This closes the rear of a crawler's dry electronics bottle, under 60 bar of seawater. Positions are (across, up) from the bottle's axis.

- The bottle's bore is 100 mm, with six M4 threads evenly spaced on a 109 mm circle, two of them level with the axis. Round it lies a bulkhead face from 118 mm outward, in a recess of 128.5 mm.
- It carries four small connectors, a depth sensor and a relief valve, all 7/16-20 UNF, and the umbilical's connector, 5/8-18 UNF. Stems are up to 12 mm long.
- Locking sleeves are 20 mm across, the umbilical's 25. Fingers need 14 mm between any two.
- The tail's pad, 40 x 18 mm, lands at (0, -29) on one M8 screw, which pulls outward with up to 6.1 kN.
- Inside, a circuit tray hangs on two M4 screws at (±12, -33).
- Six a year.

Sealing on the bore lets the pressure press the lid home. It is turned from 6061 and hard anodised, with its ports drilled on the mill.

A 10 mm flange of 128 mm bears on the bulkhead. A 12 mm spigot carries an O-ring groove, 1.5 mm deep for 2 mm cord. The 22 mm together see 1.24 x 6 x (59/22)² = 54 MPa. Between the sensor and valve ports, 21 mm apart, that rises to about 114, under half of yield.

The small connectors sit at (±34.5, 22) and (±38, -14), and the umbilical's at (0, 38). This leaves at least 15 mm between sleeves and keeps all of them clear of the pad.

The M8 thread is blind and 14 mm deep, so it opens no leak path. Its pull puts about 2 kN on each of the two lowest M4 screws, which A4-70 screws bear. The tray's threads are blind too.

The part in CadQuery (millimetres):

```python
"""Rear lid."""

from math import radians, tan
import cadquery as cq

METRIC = {3: (0.5, 3.4, 5.5, 2.5), 4: (0.7, 4.5, 7, 3), 5: (0.8, 5.5, 8.5, 4), 6: (1, 6.6, 10, 5), 8: (1.25, 9, 13, 6)}
PORT = 11.11
MAIN_PORT = 15.88
LEAD_IN, SLIP = 0.5, 0.05  # chamfer at bores and spigots; play of a spigot, off the shaft
GROOVE_W = 2.8
GROOVE_DEEP = 1.5
BOTTLE_Z = 138
BOTTLE_BORE = 100
BOTTLE_PCD = 109
LID_D, LID_T, LID_SPIGOT = 128, 10, 12
REAR_PORTS = [(s * x, z) for x, z in ((34.5, 22), (38, -14)) for s in (-1, 1)]  # 15 mm for a finger between any two sleeves
MAIN_PORT_AT, DEPTH_PORT_AT, RELIEF_PORT_AT = (0, 38), (10.5, 9), (-10.5, 9)
TRAY_SCREWS = [(-12, -33), (12, -33)]
TAIL_PAD_Z = 109


def seal_groove(d, bore, z):
    """Corners of an O-ring's groove about z, in a spigot of diameter d."""
    near, far, root = z - GROOVE_W / 2, z + GROOVE_W / 2, bore - 2 * GROOVE_DEEP
    return [(d / 2, near), (root / 2, near), (root / 2, far), (d / 2, far)]


def tapped(d, depth):
    """A blind thread, down from the origin; its tap drill goes three pitches deeper."""
    pitch = METRIC[d][0]
    r, drill_r, drill_depth = d / 2, (d - pitch) / 2, depth + 3 * pitch
    return (
        cq.Workplane("XZ")
        .polyline([
            (0, 0),
            (r, 0),
            (r, -depth),
            (drill_r, -depth),
            (drill_r, -drill_depth),
            (0, -drill_depth - drill_r * tan(radians(20))),
        ])
        .close()
        .revolve(360, (0, 0), (0, 1))
    )


spigot = BOTTLE_BORE - SLIP
lid = (
    cq.Workplane("XZ")
    .polyline([
        (0, LID_T),
        (0, -LID_SPIGOT),
        (spigot / 2 - 1, -LID_SPIGOT),
        (spigot / 2, -LID_SPIGOT + 1),
        *seal_groove(spigot, BOTTLE_BORE, -5),
        (spigot / 2, 0),
        (LID_D / 2 - LEAD_IN, 0),
        (LID_D / 2, LEAD_IN),
        (LID_D / 2, LID_T - 1.5),
        (LID_D / 2 - 1.5, LID_T),
    ])
    .close()
    .revolve(360, (0, 0), (0, 1))
)

lid = (
    lid.faces(">Z")
    .workplane(origin=(0, 0, LID_T))
    .polarArray(BOTTLE_PCD / 2, 0, 360, 6)
    .hole(METRIC[4][1])
    .pushPoints(REAR_PORTS + [DEPTH_PORT_AT, RELIEF_PORT_AT])
    .hole(PORT)
    .pushPoints([MAIN_PORT_AT])
    .hole(MAIN_PORT)
)

lid = lid.cut(tapped(8, 14).translate((0, TAIL_PAD_Z - BOTTLE_Z, LID_T)))
for x, y in TRAY_SCREWS:
    lid = lid.cut(tapped(4, 9).rotate((0, 0, 0), (1, 0, 0), 180).translate((x, y, -LID_SPIGOT)))

result = lid
```
